This shelf carries a drone's autopilot, a circuit board and a small backup battery above the main power board, and shields that board from whatever is dropped through the hatch; 40 are made a year. From the power board's centre, four M3 spacers stand at x ±68, y ±55 mm, the power board below measures 150 x 124 mm, the 96 x 96 mm circuit board is centred at x -46 on four M3 screws 88 mm apart each way, the autopilot's 44 x 80 mm adhesive pad at x 31, and the battery of 30 x 86 x 16 mm at x 76, held by a 20 mm wide strap that is 1.5 mm thick. The units weigh about 0.25 kg together, gusts reach 3 g, and the board below is live at 44 V with high currents.

Even at 3 g the load is only about 7 N, so stiffness and insulation decide. Plywood of 2 mm, cut by laser, is light, doesn't conduct, and gives the autopilot's pad a flat face to stick to.

The three units side by side reach from x -94 to 91 mm, so the shelf is 196 mm wide. It is 124 mm deep, like the power board, and covers it completely. The corners have a radius of 8 mm, so they don't snag leads when the shelf is lifted out.

Eight holes of 3.4 mm take the spacers' screws and the circuit board's. The spacer screws lie outside all three units, so the shelf comes off with everything still on it. Two slots of 3 x 22 mm, one at each side of the battery, pass the strap round battery and shelf, and the battery can be changed without tools.

The model, in CadQuery:

```python
"""Avionics shelf. It is also the power board's roof, and that board's centre lies at x 0, y 466 here."""

import cadquery as cq

PLY = 2
STRAP_T = 1.5
BOARD_Y = 466
BOARD_HOLES = [(x, y) for y in (55, -55) for x in (-68, 68)]
SHELF = (196, 124)
BACKUP_AT = (-46, BOARD_Y)
BACKUP_HOLES = (88, 88)
CELL, CELL_AT, CELL_STRAP_W = (30, 86, 16), (76, BOARD_Y), 20


def corners(size, middle=(0, 0)):
    return [(middle[0] + i * size[0] / 2, middle[1] + j * size[1] / 2) for j in (-1, 1) for i in (-1, 1)]


SPACER_HOLES = [(x, BOARD_Y + y) for x, y in BOARD_HOLES]
BACKUP_POSTS = corners(BACKUP_HOLES, BACKUP_AT)

strap_slots = (
    cq.Workplane("XY", origin=(*CELL_AT, 0))
    .rarray(CELL[0] + 2 * STRAP_T, 1, 2, 1)
    .box(2 * STRAP_T, CELL_STRAP_W + 2, PLY)
    .edges("|Z")
    .fillet(1)
)

result = (
    cq.Workplane("XY", origin=(0, BOARD_Y, 0))
    .box(*SHELF, PLY)
    .edges("|Z")
    .fillet(8)
    .faces(">Z")
    .workplane(origin=(0, 0, 0))
    .pushPoints(SPACER_HOLES + BACKUP_POSTS)
    .hole(2 * 1.7)
    .cut(strap_slots)
)
```
